Under a 30 kg benchtop centrifuge, this part closes the machine from below; the chassis plate's underside is 23 mm above the bench, and the housing starts at 31 mm with an outline of 319 x 542 mm. Four rubber feet, 22 mm across and 7 mm high, stand at (±130, -170) and (±130, 290) mm from the rotor axis (right, back); their M4 screws run up into the plate, and each foot carries about 74 N. A condensate tray centred at (96, -35) must slide out to the right and stay put otherwise: its basin is 80 mm wide and reaches down to 1 mm above the bench, its 100 x 86.4 x 1.5 mm flange lies at 7 mm, a 28 mm wide tab extends each end, and sprung nubs at mid-length reach 44.1 mm from its centre line. An 8 mm drain pipe comes down at (85, -35), and 4,000 are needed a year.

Tray rails, foot pockets and screw bosses all belong in one piece here, which suits injection moulding. I use PC-ABS V0 with 3 mm walls.

The floor is arched both ways. The side arch rises 10 mm, so the tray can hang under the floor and slide out beneath the wall. Its rails have lips at 7 mm, and windows in the floor above let the mould's core form them without slides. Stops at the inner end leave 40 mm between them for the tray's tab. Small bumps catch the sprung nubs.

Each foot sits in a 25 mm pocket, and a boss above it carries the load straight to the chassis plate: 74 N / 62 mm² = 1.2 MPa at its top. The screw holes are 5.8 mm wide. That gives an M4 screw 0.9 mm of play each way, which takes up varying shrinkage over the 460 mm between feet.

The model, in build123d:

```python
"""Plinth."""

from functools import cache
from build123d import *

HALF, FRONT, BACK = 159.5, -221, 321
SOLE = 4
SEAM = 31
PLINTH_WALL = 3
PLINTH_FILLET = 1.5
GUIDE_FILLET = 1
GROOVE_X = 130
FEET = [(x, y) for x in (-130, 130) for y in (-170, 290)]
FOOT_H = 7
FOOT_BORE, FOOT_POCKET = 5.8, 25  # room round screw and foot for the plinth's shrinkage
SHUT_OFF = 4  # degrees, where a mould's core shuts on its cavity
DRAIN = (85, -35)
TRAY_X = 46
TRAY_L = 100
TRAY_W = 80
TRAY_Z = 7
BASE_T = 4
BASE = 27
UNDER = BASE - BASE_T
CUT = Mode.SUBTRACT
Z = Vector(0, 0, 1)


def outline(points):
    """A closed sketch through (x, y) or (x, y, corner radius)."""
    with BuildSketch() as sketch:
        Polygon(*[p[:2] for p in points], align=None)
        for x, y, radius in (p for p in points if len(p) == 3):
            fillet(sketch.vertices().sort_by_distance((x, y, 0))[0], radius)
    return sketch.face()


def both_sides(half):
    return half + [(-p[0], *p[1:]) for p in half[::-1] if p[0]]


def prism(plane, points, length, mode=Mode.ADD):
    extrude(plane * outline(points), length, dir=plane.z_dir, mode=mode)


def revolved(points, mode=Mode.ADD, at=Location()):
    add(at * Solid.revolve(Plane.XZ * outline(points), 360, Axis.Z), mode=mode)


def rods(places, d, length, mode=Mode.ADD, along=Z, end_d=None):
    """Cylinders, or cones that end at end_d."""
    planes = [Plane(Vector(p), z_dir=along) for p in places]
    add([Solid.make_cone(d / 2, end_d / 2, length, p) if end_d else Solid.make_cylinder(d / 2, length, p) for p in planes], mode=mode)


def level(points, z):
    return [(x, y, z) for x, y in points]


def on_axis(profile):
    return [(0, profile[0][1]), *profile, (0, profile[-1][1])]


def plan(z, inset, nose=0):
    """The outline seen from above, set in all round, and at the front by nose more."""
    front = FRONT + nose
    with BuildSketch(Plane.XY.offset(z)) as sketch:
        add(outline(both_sides([(0, front - 1.5, 1400), (HALF - 32, front + 4.5, 60), (HALF, front + 27, 28), (HALF, BACK, 20)])))
        if inset:
            offset(amount=-inset)
    return sketch.sketch


def style_grooves(low, high):
    """The two vee grooves in the front, from one (y, z) of their root to another."""
    for x in (-GROOVE_X, GROOVE_X):
        vee = Pos(x, *low) * outline([(0, 0), (-3, -4), (3, -4)])
        add(Solid.extrude(vee, Vector(0, *high) - Vector(0, *low)), mode=CUT)


def arch(plane, centre, chord, rise, inset):
    radius = chord**2 / (8 * rise) + rise / 2
    return Solid.make_cylinder(radius + inset, 800, plane.offset(-400).shift_origin(plane.offset(-400).from_local_coords((centre, SOLE + rise - radius))))


@cache
def plinth_body(inset):
    with BuildPart() as body:
        loft([plan(SOLE + inset, 5 + 0.8 * inset), plan(SEAM, inset)])
        if not inset:
            fillet(body.faces().sort_by(Axis.Z)[0].edges(), 4)
        add([arch(Plane.XZ, 0, 200, 8, inset), arch(Plane.YZ, 50, 390, 10, inset)], mode=CUT)
        if inset:
            fillet(body.faces().filter_by(lambda face: face.normal_at().Z < -0.9).edges(), PLINTH_FILLET + PLINTH_WALL - inset)
    return body.part


@cache
def air_slots():
    with BuildPart() as steel:
        for x in range(-90, 91, 10):
            top = SOLE + 12.5 - x * x / 1250
            prism(Plane.XZ.offset(180), [(x - 4, 0), (x + 4, 0), (x + 2, top, 1.8), (x - 2, top, 1.8)], 45)
    return steel.part


def rail_windows():
    """The core reaches through these to form the lips of the tray rails."""
    with BuildPart() as steel:
        with BuildSketch(Plane((TRAY_X + TRAY_L / 2, DRAIN[1], TRAY_Z))), GridLocations(0, TRAY_W + 4.6, 1, 2):
            Rectangle(TRAY_L, 4.2)
        extrude(amount=14, taper=-SHUT_OFF)
    return steel.part


with BuildPart() as plinth:
    add(plinth_body(0))
    for s in (-1, 1):  # tray rails
        rail = [(0.5, TRAY_Z), (0.5, TRAY_Z - 2), (6.5, TRAY_Z - 2), (7.2, 15.5), (4.3, 15.5), (4.3, TRAY_Z)]
        prism(Plane.YZ.offset(TRAY_X - 2), [(DRAIN[1] + s * (TRAY_W / 2 + y), z) for y, z in rail], TRAY_L - 4)
        fillet([e for e in plinth.edges(Select.NEW) if abs(e.center().Y - DRAIN[1]) > TRAY_W / 2 + 6.5], GUIDE_FILLET)
        stop = [(TRAY_X, TRAY_Z - 2), (TRAY_X, 15.5), (TRAY_X - 2.4, 15.5), (TRAY_X - 2, TRAY_Z - 2)]
        prism(Plane.XZ.offset(-DRAIN[1] - s * (TRAY_W / 2 + 5)), stop, s * 25)
    add(plinth_body(PLINTH_WALL), mode=CUT)
    r, floor, pad = FOOT_POCKET / 2, SOLE + PLINTH_WALL, FOOT_H + PLINTH_WALL
    for foot in FEET:  # a screw boss on the roof of each pocket
        revolved(on_axis([(r + 5, SOLE + 1), (r + 5, floor), (r + 3, floor, PLINTH_FILLET), (r + 2, pad, PLINTH_FILLET), (5.9, pad, PLINTH_FILLET), (5.5, UNDER)]), at=Pos(foot))
        revolved(on_axis([(r + 0.2, SOLE), (r, FOOT_H, PLINTH_FILLET)]), CUT, Pos(foot))
    rods(level(FEET, FOOT_H), FOOT_BORE, UNDER - FOOT_H, CUT, end_d=FOOT_BORE + 0.7)
    rods([DRAIN], 12, 20, CUT)
    add(rail_windows(), mode=CUT)
    for s in (-1, 1):  # detents for the tray
        x, y = TRAY_X + TRAY_L / 2, DRAIN[1] + s * TRAY_W / 2
        prism(Plane.XY.offset(TRAY_Z), [(x, y + s * 4.6), (x + 2, y + s * 3.4, 1), (x + 4, y + s * 4.6)], 3)
    add(air_slots(), mode=CUT)
    style_grooves((FRONT + 14.5, SOLE - 1), (FRONT + 8.8, SEAM + 1))

result = plinth.part
```
